Six of a massage table's levelling feet stand under its frame, and each needs a strong thread there; that makes 1,500 threads a year. The frame is a 40 × 40 × 3 mm mild steel tube with 4.5 mm outer corners, whose underside lies 25 mm above the floor and has an 11 mm hole for the foot's M10 stud. The foot's pad is 10 mm high with a 45 mm stud above it, one foot may bear 2,500 N on an uneven floor, and the frame is welded and powder-coated as a whole.

The tube's 3 mm wall holds only two turns of an M10 thread, so the thread needs a boss of its own. I weld it under the tube, where the seam is easy to reach all round.

The flat of the tube's underside is 40 − 2 × 4.5 = 31 mm wide. A round boss of 30 mm just fits on it. With 15 mm between the foot's pad and the tube, a height of 12 mm leaves 3 mm for screwing the foot in. It also gives eight turns of thread: 2,500 N on them is about 10 MPa.

Mild steel S235 welds to the tube without trouble. The boss is turned from round bar, chamfered and tapped right through, so that the stud can run up into the tube. Its thread is plugged while the frame is powder-coated, as powder in it would jam the stud.

The part in CadQuery (millimetres):

```python
"""Foot nut. z = 0 is its lower face, toward the floor; the face at z = 12 lies against the tube's underside."""

import cadquery as cq

result = (
    cq.Workplane("XY")
    .circle(15)
    .extrude(12)
    .faces("<Z")
    .chamfer(1)
    .faces(">Z")
    .chamfer(0.5)
    .faces(">Z")
    .workplane(origin=(0, 0, 12))
    .hole(10)
)
```
